Users of a portable receipt printer need to see which way round the paper goes whenever the paper bay is empty. The sign for this goes on the bay's floor, on a flat strip 13 mm long and 80 mm wide, of smooth moulded plastic. A full roll turns 0.7 mm above that floor and may sag until it rubs on whatever lies there. It has to stay readable and stuck down from -15 to 50 °C for the printer's life; 50,000 are needed a year.

With 0.7 mm under the roll, and a roll that may sag onto it, the sign has to be thin and without raised edges. I use self-adhesive PET film 0.1 thick, which resists rubbing better than paper and takes a seventh of the gap.

It is 19 x 10. The 10 leaves 3 mm of the flat strip for placing it by hand, so that no edge runs up a curve and peels. The corners are rounded by 0.5, because a sharp corner lifts first when paper drags over it. The outline is a plain rectangle that a steel-rule die cuts from printed sheet.

The model, in FreeCAD:

```python
"""Loading label."""

import FreeCAD as App
import Part
from FreeCAD import Vector

LOADING_LABEL = (19, 10)
FILM = 0.1

size = LOADING_LABEL

label = Part.makeBox(size[0], size[1], FILM, Vector(-size[0] / 2, -size[1] / 2, 0))
upright = [
    e for e in label.Edges
    if abs(e.Vertexes[0].Z - e.Vertexes[-1].Z) > FILM / 2
]
result = label.makeFillet(0.5, upright)

Part.show(result)
```
